We need a cover for the two thumb buttons on top of a blower's handle. It frames them, keeps rain off the circuit board below and stays put when the thumb misses. Heights are from the board's top face, lengths from the midpoint between the buttons.

- Buttons: 11.5 mm across, centres 13.25 either side, tops 12.2 high, travel 0.25. Round each, a soft sealing lip 18.2 across stands 10.3 high when free and wants about 0.4 of squeeze.
- Handle: an opening 49.6 x 28.4 mm. Across each end stands a 2 mm rib, its inner face 24.9 from the middle, with a slot 14.4 wide and, in the middle, 1.9 high that starts 3.35 up. Its top and bottom each close in by 0.6° toward the sides. The board sits in slots of its own, with 0.09 of play below it. The two handle halves close over the panel from the sides.

Full sun, damp, gloves. 100,000 a year.

The lips decide the height. They stand 10.3 mm free, so the 0.4 mm squeeze all round both buttons needs the underside of the top at 9.9 mm. Drawn at that height it wouldn't stay there: the slots that hold the panel leave 0.15 mm above the middle of its tongue and 0.08 mm above its edges. The lips push the panel up by that 0.08 mm and the board down by 0.09 mm, and only about 0.23 mm of squeeze would be left. So I put the underside 0.17 mm lower, at 9.73 mm, and the lips keep their 0.4 mm.

The panel is an open box, 49 x 28 x 8.03 mm with 1.8 mm walls, injection moulded in ASA for the sun. Its sides taper by 1°, and it has no undercuts, so a plain two-part mould makes it. Inside, the end walls clear the lips by about 0.2 mm.

A flat tongue 14 mm wide and 1.6 mm thick runs out 3 mm beyond each end, through the slots in the ribs. Once the handle is closed the panel can't lift or sink by more than 0.08 mm, and it needs no screws. The tongue stays at 1.6 mm, as the slots are only 1.75 mm high at its edges.

The button holes are 11.9 mm, which leaves 0.2 mm all round. The top is sunk by 0.4 mm inside a 1.86 mm border, so the buttons stand 0.9 mm above the face and 0.5 mm above the rim. A gloved thumb can find them.

CAD program (OpenSCAD, mm):

```openscad
// Speed panel. Z = 0 is its open lower edge, 3.5 mm above the board's top face.

$fn = 96;

PLAY = 0.2;
PANEL = [49, 28, 8.03];  // 0.17 lower, as the lips push panel and board apart by their play
TONGUE = [55, 14, 1.6];
PANEL_WALL = 1.8;
BUTTON = 11.5;
BUTTON_X = [-13.25, 13.25];

eps = 0.01;

long = PANEL[0];
wide = PANEL[1];
high = PANEL[2];
wall = PANEL_WALL;

// Block with rounded corners, sized at z = 0; its sides lean in by taper degrees
// and run on below z = 0 by the given depth.
module rounded(length, width, radius, height, taper = 0, below = 0) {
    hull()
        for (x = [-1, 1], y = [-1, 1])
            translate([x * (length / 2 - radius), y * (width / 2 - radius), -below])
                cylinder(
                    h = height + below,
                    r1 = radius + below * tan(taper),
                    r2 = radius - height * tan(taper)
                );
}

module tongue() {
    translate([-TONGUE[0] / 2, -TONGUE[1] / 2, 0])
        cube(TONGUE);
}

module cavity() {
    rounded(long - 2 * wall, wide - 2 * wall, 1, high - wall, taper = 1, below = eps);
}

module recess() {
    translate([0, 0, high - 0.4])
        rounded(long - 4, wide - 4, 1, 0.4 + eps);
}

difference() {
    union() {
        rounded(long, wide, 1.5, high, taper = 1);
        tongue();
    }
    cavity();
    recess();
    for (x = BUTTON_X)
        translate([x, 0, -eps])
            cylinder(h = high + 2 * eps, d = BUTTON + 2 * PLAY);
}
```
